- Each pump has two exhaust valves; this part limits how far the valve's spring strip can lift. 8,000 a year.
- Datum: centre of the M4 screw that clamps the strip, this part and a 1 mm sheet above it on a flat iron face.
- The strip is 0.3 mm thick. Its root is 9 mm wide and reaches 5 mm either side of the screw. Its round head, 9 mm across, covers a 5 mm outlet centred 22 mm from the screw.
- Open, the strip must not throttle the outlet, nor bend further than that needs.
- It opens up to 95 times a second, under warm mineral oil.

The lift comes from the outlet. A 5 mm hole has 19.6 mm² of area, and the ring-shaped gap under the head is π × 5 mm × lift, so about 1.3 mm is enough and more would only strain the strip.

A single 5° bend gives that. The part stays flat for 7 mm past the screw, beyond the end of the strip's root, and then rises to 1.3 mm above the outlet's centre. The opened strip bows up from the end of the flat, and only its head meets the slope. It can't lie along the whole slope: the bend's underside has a radius of 6 mm, and following that would stretch the skin of a 0.3 mm strip by 0.15 / 6.15 = 2.4%, far more than spring steel takes without a set.

It is a plain strip of DC01, 2 mm thick and 9 mm wide like the valve's head, with a 4.5 mm screw hole. The arm ends about level with the tip of the head. Laser cutting and one bend over a 4 mm radius make it, and tumbling takes off the burrs, which could otherwise mark the spring strip. Oil keeps it from rusting.

CAD program (OpenSCAD, mm):

```openscad
// Flap retainer.

$fn = 96;

FLAP_W = 9;
RETAINER_T = 2;
RETAINER_BEND = 5;
SCREW_HOLE = 4.5;
RETAINER_HEEL = 5;
RETAINER_FLAT = 7;
RETAINER_R = 4;
RETAINER_ARM = 19;

eps = 0.01;

// The point (x, y), turned about a pivot on the y axis.
function out(x, y, turn, pivot) = [
    x * cos(turn) - (y - pivot) * sin(turn),
    pivot + x * sin(turn) + (y - pivot) * cos(turn)
];

// The section of a strip that runs along x to the origin and there bends up.
module strip_section(before, radius, angle, after, thick) {
    pivot = radius + thick;
    steps = 8;
    polygon(concat(
        [[-before, 0]],
        [for (i = [0 : steps]) out(0, 0, angle * i / steps, pivot)],
        [out(after, 0, angle, pivot), out(after, thick, angle, pivot)],
        [for (i = [0 : steps]) out(0, thick, angle * (steps - i) / steps, pivot)],
        [[-before, thick]]
    ));
}

module retainer() {
    difference() {
        translate([0, -RETAINER_FLAT, 0])
            rotate([90, 0, -90])
                linear_extrude(FLAP_W, center = true)
                    strip_section(RETAINER_HEEL + RETAINER_FLAT, RETAINER_R, RETAINER_BEND, RETAINER_ARM, RETAINER_T);
        translate([0, 0, -eps])
            cylinder(d = SCREW_HOLE, h = RETAINER_T + 2 * eps);
    }
}

retainer();
```
